A server tray built for 3.5-inch drives must also take a 2.5-inch one. Design the piece that makes up the difference, 200,000 a year.

Measure forward from the connector plane and up from the drives' common base, in mm. The tray's rails stand 102 apart and expect flanks 101.6 apart. They offer screw holes 28.5 and 130.1 forward, 6.35 up; this piece may take M3 screws there.

The small drive is 69.85 wide, 100.45 long and up to 15 high. Its right flank lies level with the right-hand 101.6 flank and is screwed straight to that rail. Its left flank has M3 holes 14 and 90.6 forward, 3 up, which need support and a screwdriver's access from the left.

Length may reach 148 forward and height 26. At least 500 mm² of air must reach the drive, and little should bypass it. Drive and tray need an earth path. With no drive fitted, the piece must stow between the rails.

An earth path and thin walls call for steel: 1 mm galvanised DX51D, folded from one blank in a progressive die.

In use the plate is on top. It is drawn plate down, so left and right change places. With no drive fitted, the piece stows as it is used: plate up, on its three tray screws. Plate down on the drives' base, its threads would sit 17.65 up, 11.3 above the rails' screw holes, and the tray has no floor, so the piece would drop out when the tray is lifted. The tray's designer is asked to have it screwed in at assembly. The three screws come out before either drive is fitted, and must be back in before a tray with the stowed piece is carried or put into a server. Two outer flanks stand 101.6 apart. The long one takes two of the tray's screws; the short ear takes one, since the drive fills the space behind it.

An inner wall 69.85 from the ear's outer face carries the drive, with two 3.2 holes. A notch 17 wide in the long flank lets the screwdriver reach the forward hole; the flank ends before the other.

One millimetre of steel holds only two M3 threads, so three 4.2 holes take bought clinch standoffs.

The front flange has eleven slots, 4.5 x 15.5, open to 758 mm². A tab folded from the plate blocks 23.4 of the 29.75 wide empty lane beside the drive; a gap of about 3 stays open on each side. At 24 high, the piece stays below the limit.

CAD program (FreeCAD, mm):

```python
"""Adapter, drawn plate down; it is used and stowed plate up.

y runs rearward: the connector plane is y = 167.6. z runs up from the plate's outer face: the drives' common base is z = 24.
"""

import math

import FreeCAD as App
import Part
from FreeCAD import Vector

REAR = 167.6
BIG_W, BIG_HOLE_H, BIG_HOLES = 101.6, 6.35, [REAR - 28.5 - 101.6, REAR - 28.5]
SMALL_W, SMALL_HOLE_H, SMALL_HOLE_D = 69.85, 3, 3.2
SMALL_HOLES = [REAR - 90.6, REAR - 14]
PLATE = 1
PLATE_R = 1
ADAPTER_H = 24
FLANK = BIG_W / 2
FLAT_X, DRIVE_WALL_X = FLANK - PLATE - PLATE_R, SMALL_W - FLANK
FLANGE_Y, SIDE_Y, BAND_Y, WALL_Y, PLATE_END = 26.5, 30, 63, (66, 157.5), 146.5
TAB_X, TAB_Y, CUTOUT_Y, DRIVER_NOTCH = (23.2, 46.6), 107.5, (104.5, 134), (17, 10)
BOSS_D, BOSS_Z = 4.2, ADAPTER_H - BIG_HOLE_H
BOSSES = [(-1, BIG_HOLES[0]), (1, BIG_HOLES[0]), (1, BIG_HOLES[1])]
AIR_SLOT, AIR_PITCH, AIR_COUNT, AIR_AT = (4.5, 15.5), 6.5, 11, (-12, 12)

X, Y, Z = Vector(1, 0, 0), Vector(0, 1, 0), Vector(0, 0, 1)


def folded(across, along, span, root, heel):
    """Sheet that runs along the floor from root and is bent up to the top, with its outer face at heel."""
    side = 1 if root > heel else -1
    bend = PLATE + PLATE_R

    def at(u, z):
        return across * u + along * span[0] + Z * z

    def bend_middle(radius):
        d = radius * math.sqrt(0.5)
        return at(heel + side * (bend - d), bend - d)

    floor_out, floor_in = at(heel + side * bend, 0), at(heel + side * bend, PLATE)
    wall_out, wall_in = at(heel, bend), at(heel + side * PLATE, bend)
    top_out, top_in = at(heel, ADAPTER_H), at(heel + side * PLATE, ADAPTER_H)
    outline = [
        Part.LineSegment(at(root, 0), floor_out),
        Part.Arc(floor_out, bend_middle(bend), wall_out),
        Part.LineSegment(wall_out, top_out),
        Part.LineSegment(top_out, top_in),
        Part.LineSegment(top_in, wall_in),
        Part.Arc(wall_in, bend_middle(PLATE_R), floor_in),
        Part.LineSegment(floor_in, at(root, PLATE)),
        Part.LineSegment(at(root, PLATE), at(root, 0)),
    ]
    wire = Part.Wire([curve.toShape() for curve in outline])
    return Part.Face(wire).extrude(along * (span[1] - span[0]))


def prism(points, direction):
    """Closed polygon, extruded."""
    return Part.Face(Part.makePolygon(points + points[:1])).extrude(direction)


def rounded(solid, radius, direction, picked=lambda centre: True):
    """Solid with fillets on its straight edges along direction whose centres are picked."""
    edges = [
        edge for edge in solid.Edges
        if isinstance(edge.Curve, Part.Line)
        and abs(edge.tangentAt(edge.FirstParameter).dot(direction)) > 0.999
        and picked(edge.CenterOfMass)
    ]
    return solid.makeFillet(radius, edges)


def at_top(centre):
    return centre.z > ADAPTER_H - 0.01


side_x, top = FLANK - PLATE / 2, ADAPTER_H
leg_x = DRIVE_WALL_X + PLATE + PLATE_R + 1.5

# L-shaped plate with the ear and the outer wall, which stand like the flanks of an SFF-8301 drive
root_x = FLAT_X - PLATE
plate = prism(
    [
        Vector(-root_x, SIDE_Y, 0), Vector(root_x, SIDE_Y, 0), Vector(root_x, PLATE_END, 0),
        Vector(leg_x, PLATE_END, 0), Vector(leg_x, BAND_Y, 0), Vector(-root_x, BAND_Y, 0),
    ],
    Z * PLATE,
)
plate = rounded(plate, 1.5, Z, lambda c: abs(c.x - leg_x) < 0.01 and abs(c.y - BAND_Y) < 0.01)
ear = rounded(folded(X, Y, (SIDE_Y, BAND_Y), -root_x, -FLANK), 1, X, at_top)
notch = Part.makeBox(
    PLATE, DRIVER_NOTCH[0], 2 * DRIVER_NOTCH[1],
    Vector(FLANK - PLATE, SMALL_HOLES[0] - DRIVER_NOTCH[0] / 2, top - DRIVER_NOTCH[1]),
)
outer_wall = folded(X, Y, (SIDE_Y, PLATE_END), root_x, FLANK).cut(rounded(notch, 4, X))
outer_wall = rounded(outer_wall, 1, X, at_top)

# Inner wall, with the side holes of SFF-8201
wall_side = prism(
    [
        Vector(0, WALL_Y[0], 0), Vector(0, PLATE_END, 0), Vector(0, PLATE_END, 9.5),
        Vector(0, WALL_Y[1], 12), Vector(0, WALL_Y[1], top), Vector(0, WALL_Y[0], top),
    ],
    X * FLANK,
)
wall_side = rounded(wall_side, 2, X, lambda c: 1 < c.z < top - 1)
wall_side = rounded(wall_side, 1.5, X, at_top)
wall = folded(X, Y, WALL_Y, leg_x, DRIVE_WALL_X).common(wall_side)
for y in SMALL_HOLES:
    wall = wall.cut(Part.makeCylinder(SMALL_HOLE_D / 2, FLANK, Vector(0, y, top - SMALL_HOLE_H), X))
adapter = plate.multiFuse([ear, outer_wall, wall]).removeSplitter()

# Cross tab, raised out of the plate, and front flange
cutout = Part.makeBox(
    TAB_X[1] + PLATE, CUTOUT_Y[1] - CUTOUT_Y[0], PLATE + PLATE_R + 0.5, Vector(0, CUTOUT_Y[0], 0)
)
cutout = rounded(cutout, 0.4, Z, lambda c: c.x > TAB_X[1] and c.y < CUTOUT_Y[0] + 0.01)
cutout = rounded(cutout, 1, Z, lambda c: c.x > TAB_X[1] and c.y > CUTOUT_Y[1] - 0.01)
adapter = adapter.cut(cutout)
for span, heel, root in ((TAB_X, TAB_Y + PLATE, CUTOUT_Y[0]), ((-FLAT_X, FLAT_X), FLANGE_Y, SIDE_Y)):
    flange = folded(Y, X, span, root, heel)
    adapter = adapter.fuse(rounded(flange, 3, Y, at_top))
adapter = adapter.removeSplitter()

air_slots = []
for i in range(AIR_COUNT):
    x = AIR_AT[0] + (i - (AIR_COUNT - 1) / 2) * AIR_PITCH
    slot = Part.makeBox(
        AIR_SLOT[0], PLATE, AIR_SLOT[1],
        Vector(x - AIR_SLOT[0] / 2, FLANGE_Y, AIR_AT[1] - AIR_SLOT[1] / 2),
    )
    air_slots.append(rounded(slot, 1, Y))
adapter = adapter.cut(Part.makeCompound(air_slots))

for side, y in BOSSES:
    adapter = adapter.cut(
        Part.makeCylinder(BOSS_D / 2, PLATE, Vector(side * side_x - PLATE / 2, y, BOSS_Z), X)
    )

result = adapter.removeSplitter()
Part.show(result)
```
